Fingers and dust have to be kept off a running belt at the elbow end of a robot's upper arm. The belt's 15 mm loop joins two pulleys of up to 57 mm.

Take the elbow axis as origin, x to the arm's back, z away from the shoulder. The pulleys turn at (0, 0) and (26, −143), and the tallest part, on the second, stands 12.5 mm out of the casting's flat face.

That face is bounded by a line drawn taut round R74.5 at the origin, R38.5 at (−18, −71) and a hollow R101.5 at (−115, −185), with a nearly straight back edge at x 75 to 76. It ends at a square ledge at z −182, where the casting stands 10.6 mm above the face and slopes outward at 18° toward the elbow, its edges rounded 11 mm. M4 threads lie at (0, 67), (−56, −47), (68, −47), (−16, −141) and (68, −141). A 1.5 mm foam gasket, squeezed to 1 mm, goes between.

The outside should carry on the casting's lines. Expect knocks, and removal for each belt change. Yearly need: 600.

A curved, light shell that comes off often and is needed 600 times a year suits injection moulding. ABS stands knocks, and a 2.5 mm wall is stiff enough to be handled bare.

The skin follows the casting's outline with 1° of draft, so it releases from the tool and meets the arm flush. Its top lies 20 mm out from the casting's face. Inside, that leaves about 4 mm over the tallest part of the drive. The lower end stays 0.5 mm off the ledge, so the cover seats on its gasket and not on its edge.

Each screw sits in an open scallop 11 mm wide that runs out through the side, and the wall is carried round it. The seat there is 3 mm thick. Its hole is just under 6.5 mm, to grip a pressed steel sleeve that takes the screw's force and sets the gasket's squeeze. Inside corners at the scallops are rounded 0.8 mm; the scallops' outer edges are left sharp.

The model, in FreeCAD:

```python
"""Belt cover, drawn in its place on the arm.

The origin is on the shoulder axis, in the arm's middle plane: the elbow axis lies at x = 0, z = 345.
The cover faces -y, and the casting's flat face is at y = -88.
"""

import math
import FreeCAD as App
import Part
from FreeCAD import Vector

ARM_LENGTH = 345
DRAFT = 1  # castings part on y = 0
GRIP = 0.02  # comes off the radius of the sleeves' holes, for a press fit
COVER_WALL, COVER_SEAT, COVER_BLEND, SCALLOP_D = 2.5, 3, 0.8, 11
GASKET = 1
SLEEVE_D = 6.5
ARM = [(0, 0, 79), (0, ARM_LENGTH, 76), (-18, 274, 40), (-115, 160, -100)]
ARM_FLANK = [(90, 88, -30), (38, 164, 58), (8, 208, 100)]  # y, z and radius of the flare from root to ears
ARM_EDGE = 11
BARREL_HALF = 60
EAR_OUT = 88
ARM_COVER_Z = 163
ARM_SCREWS = [(0, 412), (-56, 298), (68, 298), (-16, 204), (68, 204)]


def side(y):
    """The plane across the arm at y; sketches on it read (x, z)."""
    return App.Placement(Vector(0, y, 0), App.Rotation(Vector(1, 0, 0), 90))


def drafted_by(depth):
    return abs(depth) * math.tan(math.radians(DRAFT))


def oblong(x0, y0, x1, y1, r):
    return [(x0 + r, y0 + r, r), (x1 - r, y0 + r, r), (x1 - r, y1 - r, r), (x0 + r, y1 - r, r)]


def outline(circles, plane, inset=0.0, height=0.0):
    """A line drawn taut, anticlockwise, round circles (x, y, radius), less inset all round, at a height over the plane."""
    normals = []
    for (x0, y0, r0), (x1, y1, r1) in zip(circles, circles[1:] + circles[:1]):
        heading = math.atan2(y1 - y0, x1 - x0) + math.asin((r0 - r1) / math.hypot(x1 - x0, y1 - y0))
        normals.append(heading - math.pi / 2)
    arcs = []
    for k, (x, y, r) in enumerate(circles):
        hand = math.copysign(1, r)
        sweep = hand * ((hand * (normals[k] - normals[k - 1])) % math.tau)
        radius = r - inset
        angles = [normals[k - 1] + sweep * t for t in (0, 0.5, 1)]
        arcs.append([plane.multVec(Vector(x + radius * math.cos(a), y + radius * math.sin(a), height)) for a in angles])
    edges = []
    for arc, following in zip(arcs, arcs[1:] + arcs[:1]):
        edges += [Part.Arc(*arc).toShape(), Part.LineSegment(arc[2], following[0]).toShape()]
    return Part.Wire(edges)


def tapered(circles, plane, levels, inset=0.0, lean=1):
    """A prism through these levels of the plane, with draft away from the plane; lean -1 widens it."""
    return Part.makeLoft([outline(circles, plane, inset + lean * drafted_by(h), h) for h in levels], True, True)


def flank_edges(shape):
    """The edges round both flanks of a drafted body."""
    edges = []
    for e in shape.Edges:
        ys = [v.Y for v in e.Vertexes]
        if min(ys) > 1 or max(ys) < -1:
            edges.append(e)
    return edges


def middle(edge):
    return edge.discretize(3)[1]


def creases(solid, hollow=True):
    """The sharp inside corners of a solid, or its sharp outside ones."""
    found = []
    for edge in solid.Edges:
        faces = solid.ancestorsOfType(edge, Part.Face)
        if len(faces) != 2:
            continue
        point = middle(edge)
        first, second = [f.normalAt(*f.Surface.parameter(point)).normalize() for f in faces]
        if first.dot(second) < 0.9:
            probe = point + (first - second).normalize() * 0.05
            if solid.isInside(probe, 1e-6, True) == hollow:
                found.append(edge)
    return found


def outward(edge, point):
    """The way from a screw to the nearest place on a cover's edge."""
    screw = Vector(point[0], point[1], 0)
    nearest = edge.distToShape(Part.Vertex(screw))[1][0][0]
    return (nearest - screw).normalize()


def lobe(edge, point, radius):
    """The outline of a boss or scallop that runs from a screw out through the edge."""
    beyond = Vector(point[0], point[1], 0) + outward(edge, point) * 20
    return [(point[0], point[1], radius), (beyond.x, beyond.y, radius + 2)]


def mould_faces(skin, room, rim, edge, screws):
    """A cover's outside with its screw scallops and holes, and the room under it; rim is the y it stands on."""
    scallops = [tapered(lobe(edge, p, SCALLOP_D / 2), side(rim - COVER_SEAT), (0, 60), lean=-2) for p in screws]
    outside = skin.cut(scallops).Solids[0]
    outside = outside.makeFillet(COVER_BLEND, creases(outside))
    holes = [Part.makeCylinder(SLEEVE_D / 2 - GRIP, GASKET + COVER_SEAT + 1,
                               Vector(x, rim + GASKET, z), Vector(0, -1, 0)) for x, z in screws]
    outside = outside.cut(holes).Solids[0]

    bosses = [tapered(lobe(edge, p, SCALLOP_D / 2 + COVER_WALL), side(rim + 2), (0, 70), lean=-2) for p in screws]
    inside = room.cut(bosses).Solids[0]
    inside = inside.makeFillet(COVER_BLEND, [e for e in creases(inside, hollow=False) if middle(e).y < rim])
    return outside, inside


def shell_of(outside, inside):
    return outside.cut(inside).Solids[0]


def cover_zone(y, z):
    """All that lies outside y and above z, where a cover takes the place of the casting."""
    return tapered(oblong(-150, z, 150, 500, 2), side(-y), (0, 40))


def arm_body(inset):
    """The upper arm with both covers on: its side outline, flared from the root to the ears."""
    right = [(BARREL_HALF - 20, -110, 20), *ARM_FLANK, (ARM_FLANK[-1][0] + ARM_FLANK[-1][2] - 20, 460, 20)]
    across = App.Placement(Vector(0, 0, 0), App.Rotation(Vector(1, 1, 1), 120))  # reads (y, z)
    flare = outline(right + [(-y, z, r) for y, z, r in reversed(right)], across, inset, -150)
    body = tapered(ARM, side(0), (-120, 0, 120), inset)
    body = body.common(Part.Face(flare).extrude(Vector(300, 0, 0))).Solids[0]
    return body.makeFillet(ARM_EDGE - inset, flank_edges(body))


def arm_cover_faces():
    y, z = EAR_OUT + GASKET, ARM_COVER_Z + 0.5
    skin = arm_body(0).common(cover_zone(y, z))
    room = arm_body(COVER_WALL).common(cover_zone(y - 1, z + COVER_WALL))
    return mould_faces(skin, room, -y, outline(ARM, App.Placement()), ARM_SCREWS)


result = shell_of(*arm_cover_faces())
Part.show(result)
```
